Inside a surgical robot's hinge drive, this piece carries torque from the reducer's cup to the plate that the drive is mounted on. Two per robot, 200 a year. Heights run from the plate's face into the drive.

- Plate: 6 mm reamed centre hole, six M3 screws on 14 mm that reach 4.2 mm in, three 3 mm dowels on 20 mm.
- Bearing inner ring: 20 mm bore, from 4 to 12 mm. It must be clamped without play.
- A 24 mm washer, 2 mm thick, lies on the bearing; the gear cup, with a 6 mm bore, lies on the washer. Six M3 screws on 12 mm hold both and reach 3.7 mm in; three 2 mm dowels sit on 14.4 mm.
- A rubber lip seal for a 26 mm shaft rubs at 1.5 to 3.5 mm.
- Torque: 25 N m for moments.
- The front is exposed to disinfectant.

A seal lip rubs on this part and disinfectant reaches it, so it is turned from 303 stainless. Seal face (26 mm), bearing seat (20 mm) and the gear-side spigot are cut in one chucking and run true to each other.

The bearing seat ends at 11.97 mm, 0.03 mm below the ring's face. The washer therefore nips the ring against the 26 mm flange before it seats. Spigots of 5.98 mm on both sides centre plate and gear cup.

Torque goes through dowels. At 25 N m the three on the plate side carry 25 / (3 × 0.01) = 830 N each, 118 MPa in shear. The gear side is tighter. With 1.5 kN in each screw, friction takes 6 × 1500 × 0.15 × 0.006 = 8 N m, and the 2 mm dowels take 17 / (3 × 0.0072) = 790 N each, 250 MPa. This is to be tested.

The M3 holes from the two sides are together deeper than the hub is thick. The two circles are therefore turned 30° against each other, and about 1 mm of metal stays between neighbouring drill holes.

The model, in build123d:

```python
"""Output hub."""

import math
from typing import NamedTuple
from build123d import *

PRESS = 0.02  # the dowels' holes are this much wide, here and in the mating parts; the dowels are glued into the hub
ROLLER_Z = (4, 12)
FLEX_Z = 14
FLEX_PCD = 12
HUB_PCD = 14
FLEX_PIN = 2
FLEX_PIN_PCD = 14.4
HUB_PIN, HUB_PIN_PCD, HUB_PIN_IN = 3, 20, 2.5  # three dowels carry the torque from the hub into its plate
ADD = Mode.ADD
CUT = Mode.SUBTRACT
Z = Vector(0, 0, 1)


def sin(degrees):
    return math.sin(math.radians(degrees))


def cos(degrees):
    return math.cos(math.radians(degrees))


def point(axis, a, b, h):
    """(a, b) are (y, z) for axis X, (x, z) for Y and (x, y) for Z; h lies along the axis."""
    return Vector(*{"X": (h, a, b), "Y": (a, h, b), "Z": (a, b, h)}[axis])


def outline(corners, axis="Z", h=0):
    """A face through corners (a, b) or (a, b, radius)."""
    spots, edges, ends = [point(axis, c[0], c[1], h) for c in corners], [], []
    for k, (corner, p) in enumerate(zip(corners, spots)):
        radius = corner[2] if len(corner) > 2 else 0
        u, v = (spots[k - 1] - p).normalized(), (spots[(k + 1) % len(spots)] - p).normalized()
        half = u.get_angle(v) / 2
        leg = radius * cos(half) / sin(half)
        ends.append((p + u * leg, p + (u + v).normalized() * (radius / sin(half) - radius) if radius else None, p + v * leg))
    for (a, middle, b), following in zip(ends, ends[1:] + ends[:1]):
        if middle is not None:
            edges.append(Edge.make_three_point_arc(a, middle, b))
        if (following[0] - b).length > 1e-6:
            edges.append(Edge.make_line(b, following[0]))
    return Face(Wire(edges))


def circle(pcd, count, first=0):
    return [(pcd / 2 * cos(first + 360 * k / count), pcd / 2 * sin(first + 360 * k / count)) for k in range(count)]


def turned(section, mode=ADD, at=Location()):
    """Revolves a section of corners (diameter, z) or (diameter, z, radius) about z."""
    revolve(at * outline([(c[0] / 2, *c[1:]) for c in section], "Y"), axis=Axis.Z.located(at), mode=mode)


def on(axis, h, spots):
    return [point(axis, a, b, h) for a, b in spots]


PITCH = {2: 0.4, 2.5: 0.45, 3: 0.5, 4: 0.7, 5: 0.8, 6: 1, 8: 1.25}
DRILL_POINT = 0.182  # the height of a 140 degree point over its diameter


class Bore(NamedTuple):
    at: Vector
    way: Vector  # into the metal
    d: float
    depth: float  # at the full diameter
    through: bool = True
    tap: float = 0
    thread: float = 0  # the thread's length
    sink: float = 0  # the countersink's diameter
    seat: tuple = ()  # the counterbore's diameter and depth
    ream: bool = False
    bored: bool = False


def tapped(m, spots, way, length, through=False):
    return [Bore(p, way, round(m - PITCH[m], 2), length + (0 if through else 3 * PITCH[m]), through, m, length) for p in spots]


def drilled(d, spots, way, length, through=True, ream=False):
    return [Bore(p, way, d, length, through, ream=ream) for p in spots]


def drill(*groups):
    """Cuts holes; threads are drawn plain, at the major diameter."""
    for h in (h for group in groups for h in group):
        section = [(h.tap, 0), (h.tap, h.thread)] if h.tap else [(h.d, 0)]
        if h.sink:
            section = [(h.sink, 0), (h.d, (h.sink - h.d) / 2)]
        if h.seat:
            section = [(h.seat[0], 0), h.seat, (h.tap or h.d, h.seat[1]), *section[1:]]
        if not (h.tap and h.through):
            section += [(h.d, h.thread)] * bool(h.tap) + [(h.d, h.depth)]
        turned([(0, 0), *section, (0, h.depth + (0 if h.through else DRILL_POINT * h.d))], CUT, Location(Plane(h.at, z_dir=h.way)))


HUB_SCREWS = circle(HUB_PCD, 6, 30)
HUB_PINS = circle(HUB_PIN_PCD, 3)
FLEX_SCREWS = circle(FLEX_PCD, 6)
FLEX_PINS = circle(FLEX_PIN_PCD, 3, 30)
HUB_TOP = ROLLER_Z[1] - 0.03  # faced to suit the bearing, so that the washer nips its ring and then seats
OUTPUT_HUB = [(0, -3), (5.2, -3), (5.98, -2.6), (5.98, 0), (25, 0), (26, 0.5), (26, ROLLER_Z[0]), (20, ROLLER_Z[0]), (20, HUB_TOP - 0.4), (19.2, HUB_TOP), (5.98, HUB_TOP),
              (5.98, FLEX_Z + 1.6), (5.2, FLEX_Z + 2), (0, FLEX_Z + 2)]

with BuildPart() as hub:
    turned(OUTPUT_HUB)
    drill(tapped(3, on("Z", 0, HUB_SCREWS), Z, 5), tapped(3, on("Z", HUB_TOP, FLEX_SCREWS), -Z, 4.5), drilled(FLEX_PIN + PRESS, on("Z", HUB_TOP, FLEX_PINS), -Z, 2.6, False, True),
          drilled(HUB_PIN + PRESS, on("Z", 0, HUB_PINS), Z, HUB_PIN_IN + 0.5, False, True))

result = hub.part
```
